- Hides a screw head on the inside face of a front door, where the lower end of the outside grip is fastened.
- Under it lies a steel washer, 4 mm thick, flat on the door, with an M18 x 1 thread on its rim and a 0.6 mm chamfer on top.
- On the washer sits an M4 pan head, 8 mm across and 3.1 mm high.
- It must come off by hand for service, show no fastening of its own and leave no gap at the door.
- No load beyond knocks and cleaning. Satin nickel look.
- Number needed: 50,000 a year.

The washer's threaded rim is the only hold on offer, so the cap is a threaded cup. Brass C360 is turned, drilled and tapped from bar in one clamping, then plated satin nickel.

Washer and screw head stand 4 + 3.1 = 7.1 mm high. The cup is 7.6 mm deep inside, which leaves 0.5 mm over the head, so the rim meets the door first and closes the gap. The thread runs 5 mm up from the rim, 1 mm more than the washer's thickness. Above it the hole stays at 17 mm, which gives the tap 2.6 mm of room.

Outside it measures 21 x 9 mm. That leaves 1.5 mm of wall round the thread and 1.4 mm at the end, stiff enough to be gripped and turned by hand. A 0.8 mm chamfer takes the sharp edge off the front.

CAD program (FreeCAD, mm):

```python
"""Screw cap."""

import FreeCAD as App
import Part
from FreeCAD import Vector

WASHER_D = 18
WASHER_PITCH = 1
CUP_D = 21
CUP_H = 9
CUP_DEPTH = 7.6
CUP_TAPPED = 5

r, major, minor = CUP_D / 2, WASHER_D / 2, (WASHER_D - WASHER_PITCH) / 2

cup = Part.makeCylinder(r, CUP_H)
top_edges = [e for e in cup.Edges if e.BoundBox.ZMin > CUP_H / 2]
cup = cup.makeChamfer(0.8, top_edges)

result = (
    cup
    .cut(Part.makeCylinder(minor, CUP_DEPTH))
    .cut(Part.makeCylinder(major, CUP_TAPPED))
)
Part.show(result)
```
